A sumo robot's wheel hub joins a soft tyre to a gearmotor, and there are 1,200 to make a year. Measure from the gearbox's front face, outwards positive. The shaft is 3 mm across with a flat that leaves 2.5 mm, and ends at +9.5; a bush stands out to +0.7. Behind the face, the 12 x 10 mm gearbox and its clamp reach 8.5 mm from the axis, and the chassis begins at -12.5. The tyre is a silicone ring 20 mm wide with a 22.8 mm bore and 32 mm outside, and should sit centrally over the shaft's bush, within a millimetre or so. The motor peaks at 0.085 N m, and a rival may knock the wheel along its axle with 100 N. It must come off with hand tools.

To bring the tyre over the bush, the hub has to surround the gearbox. I turn it from 6061 aluminium bar, 22 mm long, with a pocket 20 mm across and 13 mm deep. That clears the clamp by 1.5 mm and the bush by 0.3 mm, and puts the tyre's middle 1 mm behind the gearbox's face.

The barrel is 24 mm across, so the tyre goes on with 5% stretch, and 28 mm flanges keep it from walking off. The wall around the pocket is 2 mm. The remaining 9 mm web carries a reamed 3 mm bore and one M4 set screw that bears on the shaft's flat. The screw sits below the barrel's surface, under the tyre, which rolls back to reach it.

Six countersunk holes pierce the face. The set screw passes between two of them, with 0.6 mm of metal on either side. Whether its grip holds a 100 N pull has to be tested.

CAD program (CadQuery, mm):

```python
"""Hub: z = 0 is its inner face, 12 mm behind the gearbox's front face, and +z points outwards."""

import math
import cadquery as cq

M4 = 4
M4_DRILL = 3.3
DRILL_POINT = 118
SHAFT_D = 3
HUB_L = 22
FLANGE_D = 28
FLANGE_T = 1
BARREL_D = 24
HUB_BREAK = 0.3
POCKET_D, POCKET_L, BORE_LEAD = 20, 13, 0.5
FACE_HOLES, FACE_HOLE_D, FACE_HOLE_PCD, FACE_SINK_D = 6, 3, 16.4, 4.4
SET_SCREW_Z = (POCKET_L + HUB_L) / 2
SET_TAP_DEPTH, SET_DRILL_DEPTH = 12, 13.5


def drilled(diameter, depth, angle=DRILL_POINT):
    """A blind hole with the drill's point, from z = 0 down."""
    point = diameter / 2 / math.tan(math.radians(angle / 2))
    return (
        cq.Workplane("XZ")
        .polyline([(0, 1), (0, -depth - point), (diameter / 2, -depth), (diameter / 2, 1)])
        .close()
        .revolve(360, (0, 0, 0), (0, 1, 0))
    )


FACE_HOLE_START = 180 / FACE_HOLES  # the set screw lies along +x, between two holes

flange, barrel, pilot = FLANGE_D / 2, BARREL_D / 2, drilled(M4_DRILL, SET_DRILL_DEPTH)
pocket, bore = POCKET_D / 2, SHAFT_D / 2  # bore 3 H7 for the N20 D-shaft

section = [
    (pocket, HUB_BREAK),
    (pocket + HUB_BREAK, 0),
    (flange - HUB_BREAK, 0),
    (flange, HUB_BREAK),
    (flange, FLANGE_T),
    (barrel, FLANGE_T),
    (barrel, HUB_L - FLANGE_T),
    (flange, HUB_L - FLANGE_T),
    (flange, HUB_L - HUB_BREAK),
    (flange - HUB_BREAK, HUB_L),
    (bore + BORE_LEAD, HUB_L),
    (bore, HUB_L - BORE_LEAD),
    (bore, POCKET_L + BORE_LEAD),
    (bore + BORE_LEAD, POCKET_L),
    (pocket, POCKET_L),
]
hub = cq.Workplane("XZ").polyline(section).close().revolve(360, (0, 0, 0), (0, 1, 0))

hub = (
    hub.faces(">Z")
    .workplane(origin=(0, 0, HUB_L))
    .polarArray(FACE_HOLE_PCD / 2, FACE_HOLE_START, 360, FACE_HOLES)
    .cskHole(FACE_HOLE_D, FACE_SINK_D, 90, depth=HUB_L - POCKET_L)
)

# M4 for the set screw
tap = cq.Workplane("YZ", origin=(barrel, 0, SET_SCREW_Z)).circle(M4 / 2).extrude(-SET_TAP_DEPTH)
pilot = pilot.rotate((0, 0, 0), (0, 1, 0), 90).translate((barrel, 0, SET_SCREW_Z))

result = hub.cut(tap).cut(pilot)
```
